Design the link between a sealed outdoor light bar and its tilting foot. It must slide along the bar by hand and then lock, without piercing it.

Datum: the bar's flat underside, at its centreline. The bar is 39.8 mm wide up to 6.5 mm above the underside. There a groove 2 mm high cuts in on both sides, to a neck 35.8 mm wide. The underside is thin except for two thicker strips, 14 to 19.5 mm from the centreline, which can take point loads.

The tilt axis runs along the bar, 16 mm below the underside. An M5 bolt on it draws two foot cheeks, 40 mm apart, against your part's ends, and friction there holds the angle. The foot's base is 38.5 mm below the axis, and the bar swings 100 degrees each way from upright. Assume that one link takes the whole 1 N m. Yearly need: 60,000.

Everything the bar asks for is constant along its length, so this is an extrusion: 6063-T6, sawn to the 40 mm between the cheeks, tumbled and anodised.

A saddle 2.2 mm thick wraps the underside with 0.4 mm of play. Its upturned edges end in hooks 1.5 mm high, which enter the 2 mm groove and catch about 1.6 mm on each side. Two M3 set screws push up on the bar and pull the hooks down. They sit 16 mm from the centreline, under the thicker strips and only about 3 mm from the middle of the hooks' grip, so the saddle hardly bends. Local pads 4.6 mm thick give them nine turns of thread.

Below, a 3 mm web carries a 12 mm knuckle with a 5.5 mm bore. Its ends are the friction faces. With 1 N m on one bracket the web sees 1000 / (40 x 3² / 6) = 17 MPa, far below yield.

The part in OpenSCAD (millimetres):

```openscad
// Bracket. x runs along the bar; z = 0 is the middle of the bar's height, 28 mm above its underside.

$fn = 96;

HEIGHT = 56;
RAIL_Z = -21.5;
RAIL_NECK = 35.8;
BRACKET_L = 40;
BRACKET_W = 44.2;
BRACKET_T = 2.2;
BRACKET_WALL = 1.8;
HOOK = 1.5;
BRACKET_PLAY = 0.4;
PIVOT_Z = -44;
KNUCKLE_D = 12;
WEB = 3;
PIVOT_HOLE = 5.5; // an M5 bolt clamps the cheeks on the knuckle
LOCK_Y = 16;
LOCK_PAD = [6, 4.6];
LOCK_D = 3; // set screws, close to the hooks that they pull on
BOTTOM = -HEIGHT / 2;
SADDLE_Z = BOTTOM - BRACKET_PLAY;
WEB_FILLET = 2;
EDGE_FILLET = 0.4;
eps = 0.01;

function mirrored(half) =
    concat(half, [for (i = [len(half) - 1 : -1 : 0]) [-half[i][0], half[i][1]]]);

function arc(centre, r, from, to, steps = 24) =
    [for (i = [0 : steps])
        let (a = from + (to - from) * i / steps)
        centre + r * [cos(a), sin(a)]];

// Rounds every corner of a profile, inner ones first.
module rounded(r) {
    offset(r = r) offset(delta = -r)
        offset(r = -r) offset(delta = r)
            children();
}

// A saddle that hooks into the housing's rail, with the pivot's knuckle below.
module bracket_body() {
    outer = BRACKET_W / 2;
    under = SADDLE_Z - BRACKET_T;
    pad_w = LOCK_PAD[0];
    pad_h = LOCK_PAD[1];

    // centres of the fillets between the web, the knuckle and the saddle
    fillet_y = WEB / 2 + WEB_FILLET;
    fillet_rise = sqrt(pow(KNUCKLE_D / 2 + WEB_FILLET, 2) - pow(fillet_y, 2));

    half = concat(
        [[WEB / 2, PIVOT_Z]],
        arc([fillet_y, PIVOT_Z + fillet_rise], WEB_FILLET, 180 + atan(fillet_rise / fillet_y), 180),
        arc([fillet_y, under - WEB_FILLET], WEB_FILLET, 180, 90),
        [
            [LOCK_Y - pad_w / 2, under],
            [LOCK_Y - pad_w / 2, SADDLE_Z - pad_h],
            [LOCK_Y + pad_w / 2, SADDLE_Z - pad_h],
            [LOCK_Y + pad_w / 2, under],
            [outer, under],
            [outer, RAIL_Z + HOOK],
            [RAIL_NECK / 2 + BRACKET_PLAY, RAIL_Z + HOOK],
            [RAIL_NECK / 2 + BRACKET_PLAY, RAIL_Z],
            [outer - BRACKET_WALL, RAIL_Z],
            [outer - BRACKET_WALL, SADDLE_Z]
        ]
    );

    rotate([90, 0, 90])
        linear_extrude(height = BRACKET_L, center = true)
            difference() {
                rounded(EDGE_FILLET) {
                    polygon(mirrored(half));
                    translate([0, PIVOT_Z]) circle(d = KNUCKLE_D);
                }
                translate([0, PIVOT_Z]) circle(d = PIVOT_HOLE);
            }
}

module lock_holes() {
    for (y = [LOCK_Y, -LOCK_Y])
        translate([0, y, SADDLE_Z - LOCK_PAD[1] - eps])
            cylinder(d = LOCK_D, h = LOCK_PAD[1] + 2 * eps);
}

difference() {
    bracket_body();
    lock_holes();
}
```
